- Lid that hides the fixing nut in the top of a moulded hand knob. It comes off when the nut must be reached, and goes back on.
- Datum: the knob's top face.
- Recess: 30.3 mm across at its floor, 1.2 mm deep.
- Three windows, evenly spaced, go through the recess's floor. Each is 5 mm wide and runs from 13.1 to 15.15 mm radius. Behind the outer edge of each is a rib whose lower edge lies 5.35 mm below the datum, at 15.15 mm radius.
- A notch for a small blade, 3 mm wide, lies at the recess's edge, 20° from one window. It runs out to 17 mm radius and is 1.2 mm deep, level with the recess's floor.
- The screw's end comes up to 4.3 mm below the datum, on the axis.
- Fitted by thumb, with no loose parts and no rattle.
- Indoors, with only a finger's push on it.
- Yearly need: 1,200.

The lid must snap in and come out again unbroken, so it is moulded in PP, which bears repeated bending. The disc is 30 mm across and 1.2 mm thick, flush with the knob, and passes 3.1 mm above the screw's end.

Three legs, each 16° of arc or 4.2 mm wide, go through the windows. Their barbs reach 15.5 mm radius and must bend in 0.35 mm to pass the ribs. With legs about 0.95 mm thick and 4.65 mm from root to barb, the strain is 1.5 × 0.95 × 0.35 / 4.65² = 2.3%, modest for PP.

The barb's lower side is a long, shallow slope for a light push in. Its upper side slopes at about 45° instead of being square, so the legs let go when the lid is prised up. That slope also rests against the rib's edge and takes up the play.

The lid lies flat on the recess's floor, and the notch goes no deeper, so a blade would meet the whole 1.2 mm edge of a plain rim and could not get under it. The rim's lower edge therefore has a bevel between the legs, 0.7 mm high at the rim and running out 1.5 mm further in, that stops 1 mm short of each leg. It leaves 0.5 mm of edge above a thin blade's tip, and meets the notch whichever way round the lid is fitted.

The legs stand at the disc's rim, which leaves about 0.9 mm behind them in the windows to bend into.

CAD program (FreeCAD, mm):

```python
"""Knob cover. Its face lies on z = 0; three springy legs snap into the knob, and their sloped catches let go when it is prised."""

import FreeCAD as App
import Part
from FreeCAD import Vector

COVER_D = 30
COVER_T = 1.2
BARBS, BARB, BARB_ARC, BARB_L, LEG_T, CATCH_Z = 3, 0.5, 16, 2.2, 0.9, 5.2
BEVEL_W, BEVEL_H, BEVEL_GAP = 1.5, 0.7, 4  # the gap to each leg is in degrees


def half_section(*corners):
    """Half section of a round piece, from (diameter, height) corners."""
    points = [Vector(d / 2, 0, z) for d, z in corners]
    return Part.Face(Part.makePolygon(points + points[:1]))


back, end, tip = COVER_D - 2 * LEG_T, -CATCH_Z - BARB_L, COVER_D + 2 * BARB
leg = half_section((back - 0.2, -COVER_T), (COVER_D, -COVER_T), (COVER_D + 0.1, -CATCH_Z), (tip, -CATCH_Z - BARB),
                   (tip, -CATCH_Z - BARB - 0.3), (COVER_D, end), (back + 0.2, end)
                   ).revolve(Vector(0, 0, 0), Vector(0, 0, 1), BARB_ARC)
legs = [leg.rotated(Vector(0, 0, 0), Vector(0, 0, 1), i * 360 / BARBS - BARB_ARC / 2) for i in range(BARBS)]
# Bevels under the rim let a blade in from the knob's notch; their section runs on past the disc
bevel = half_section((COVER_D - 4 * BEVEL_W, -COVER_T - BEVEL_H), (COVER_D + 2 * BEVEL_W, 2 * BEVEL_H - COVER_T),
                     (COVER_D + 2 * BEVEL_W, -COVER_T - BEVEL_H)
                     ).revolve(Vector(0, 0, 0), Vector(0, 0, 1), 360 / BARBS - BARB_ARC - 2 * BEVEL_GAP)
bevels = [bevel.rotated(Vector(0, 0, 0), Vector(0, 0, 1), i * 360 / BARBS + BARB_ARC / 2 + BEVEL_GAP) for i in range(BARBS)]
cover = Part.makeCylinder(COVER_D / 2, COVER_T, Vector(0, 0, -COVER_T))
cover = cover.multiFuse(legs).cut(bevels).removeSplitter()

result = cover
Part.show(result)
```
